We need the threaded end of a liquid port on a diaphragm pump. It takes a 1 inch NPT pipe and goes permanently into a manifold of glass-filled polypropylene. Measure from the port's face, where the pipe enters. The manifold's boss is 54 mm across and ends 1.5 mm behind that face. Its conical socket is 47.6 mm across at the boss's end and 44.2 mm across 24 mm deeper, with open room beyond. The joint must be tight and hold 7 bar, which pushes outward on the whole socket with about 1.25 kN. Liquids are dilute acids, paints and slurries at up to 50 °C, and no metal may touch them. We mould nothing thicker than about 6 mm but have bar lathes. 16,000 a year.

Between the pipe thread and the socket there is up to 7 mm of plastic, too thick for our moulding, so I turn the bush from bar. Unfilled polypropylene is tough under a wedging pipe thread and welds to the manifold's own plastic. The outside is a cone, 47.6 mm across under the collar and 44.8 mm near the nose. There it is about 0.2 mm larger in radius than the socket, and spin welding melts that away. The overlap fades to nothing under the collar, so I count only the inner half of the cone as weld. That is about 1,600 mm² in area, so 1.25 kN loads it to only 0.8 MPa.

A collar 1.5 mm thick and 53.4 mm across covers the end of the boss and sets the port's face. The bush is 25.5 mm long and threaded right through. Its bore is straight under the taper thread, so the crests are flat and the pipe needs sealing tape.

The part in CadQuery (millimetres):

```python
"""Port bush."""

import cadquery as cq

INCH = 25.4
NPT_1 = (33.4, INCH / 11.5)
PORT_D = 54
PORT_THREAD = 24
SOCKET_WALL = 3.2
SOCKET_TAPER = 1 / 14
COLLAR_L, MELT = 1.5, 0.3  # a port bush's collar, and what the spin weld melts off its nose


def bush_profile(boss, length):
    """A port bush's outside as (radius, height), from its nose up to its face."""
    r, end = boss / 2 - SOCKET_WALL, -COLLAR_L - length
    nose = r - length * SOCKET_TAPER + MELT
    return [(nose - 0.5, end), (nose, end + 1), (r, -COLLAR_L), (boss / 2 - 0.3, -COLLAR_L), (boss / 2 - 0.3, 0)]


size = NPT_1
boss = PORT_D
length = PORT_THREAD

# A port is too thick to mould whole, so its taper thread is in a bush of tough unfilled plastic, spin-welded into the port, most deeply at its nose
bush = (  # the bore under the taper thread is straight, so its flat crests want sealing tape
    cq.Workplane("XZ")
    .polyline([(size[0] / 2, 0), (size[0] / 2, -COLLAR_L - length), *bush_profile(boss, length)])
    .close()
    .revolve(360, (0, 0), (0, 1))
)

result = bush
```
